- Fixed vertical pin on which a press head turns through 80°.
- Datum: top face of the column's cap plate, heights upward.
- Below: 50 mm bores in two 8 mm plates, at 0 to -8 and -100 to -108. An M12 x 30 screw with an 8 mm washer pulls the pin down against the lower plate's underside.
- Felt ring, 70 mm bore, 12 mm high, on the cap plate.
- Taper roller bearing cones: 50 mm bore at 14 to 34; 40 mm bore at 111.75 to 129.75.
- Above these a 12 mm seal sleeve, 40.1 mm bore, then an M40 x 1.5 lock nut, 14 mm high.
- Grease goes in at the top through an M6 nipple and must reach the space between the bearings.
- Load at 8 bar: 936 N m of bending from the lower bearing down to the cap plate, falling to nothing at the upper bearing and at the lower plate; 2,490 N upward.
- Needed: 150 a year.

Bending sizes the pin. At the grinding relief beside the lower bearing it is 49.4 mm thick, and 936,000 N mm / 11,850 mm³ = 79 MPa. C45 takes that with room for the notch.

It is turned from bar at both ends, the seats are ground and the whole is blackened. Each ground seat has a 2 mm wide relief so the wheel can run out.

A 70 mm collar, 14 mm high, does three jobs: it rests on the cap plate, carries the felt ring and shoulders the lower cone. Between the bearings the pin tapers from 47 to 43 mm, as the bending does.

The foot is 49.96 mm, a sliding fit, and ends at -106. That is 2 mm short of the lower plate's underside, so the washer bears on the plate and the screw really clamps. At 20 N m the M12 pulls about 8 kN, well above the 2,490 N of lift.

A 5 mm bore from the top meets a 4 mm cross hole at 103, just below the upper bearing.

The part in OpenSCAD (millimetres):

```openscad
// Kingpin.

$fn = 96;

COLUMN_TOP = 384;
CAP_T = 8;
CAP_TOP = COLUMN_TOP + CAP_T;
WEB_Z = 284;  // lower seat of the kingpin
KINGPIN_D = 50;
KINGPIN_NECK = 40;
KINGPIN_TOP = 550;
// foot f7, bearing seats m6
KINGPIN_PLAY = 0.04;
KINGPIN_LEAD = 2;
CONE_GRIP = 0.02;
KINGPIN_DRAW = 2;
LOWER_BEARING = [50, 90, 21.75, 20, 17];  // 30210: bore, outside, width, cone, cup
LOWER_BEARING_Z = 406;
UPPER_BEARING_Z = 502;
LOWER_SEAL = [70, 90, 12];
GRIND_RELIEF = [2, 0.3];  // width, depth
NUT_RELIEF = [529, 3, 37.7];  // height, width, diameter
GREASE_Z = 495;
GREASE_D = 4;
NIPPLE_TAP = 10;
KINGPIN_TAP = 36;
eps = 0.01;

shank = (KINGPIN_D - KINGPIN_PLAY) / 2;
r = (KINGPIN_D + CONE_GRIP) / 2;
neck = (KINGPIN_NECK + CONE_GRIP) / 2;

foot = WEB_Z + KINGPIN_DRAW - CAP_TOP;
collar = LOWER_BEARING_Z - CAP_TOP;
step = UPPER_BEARING_Z - 2 - CAP_TOP;
relief = NUT_RELIEF[0] - CAP_TOP;
top = KINGPIN_TOP - CAP_TOP;

seal = LOWER_SEAL[0] / 2;
thread = KINGPIN_NECK / 2;
seat = collar + LOWER_BEARING[3] + 1;
wide = GRIND_RELIEF[0];
deep = GRIND_RELIEF[1];

// A hole from the origin down to depth.
module drill(d, depth) {
    translate([0, 0, -depth]) cylinder(d = d, h = depth + eps);
}

// A groove in the turned profile (radius, z).
module groove(root, z0, z1) {
    translate([root, z0]) square([10, z1 - z0]);
}

module profile() {
    difference() {
        polygon([
            [0, foot], [shank - 1, foot], [shank, foot + KINGPIN_LEAD], [shank, 0],
            [seal - 1, 0], [seal, 3], [seal, collar - 0.5], [seal - 0.5, collar],
            [r, collar], [r, seat], [r - 1.5, seat + 5],
            [neck + 1.5, step], [neck, step], [neck, relief],
            [thread, relief + 1], [thread, top - 1.2], [thread - 1.2, top], [0, top]  // M40 x 1.5 above
        ]);
        for (g = [[-wide, shank], [collar, r], [step, neck]])
            groove(g[1] - deep, g[0], g[0] + wide);
        groove(NUT_RELIEF[2] / 2, relief, relief + NUT_RELIEF[1]);
    }
}

difference() {
    rotate_extrude() profile();
    translate([0, 0, foot]) rotate([180, 0, 0]) drill(12, KINGPIN_TAP);  // M12
    translate([0, 0, top]) drill(6, NIPPLE_TAP);  // M6
    translate([0, 0, top]) drill(5, KINGPIN_TOP - GREASE_Z + GREASE_D);  // grease runs to the room between the bearings
    translate([r, 0, GREASE_Z - CAP_TOP]) rotate([0, 90, 0]) drill(GREASE_D, r);
}
```
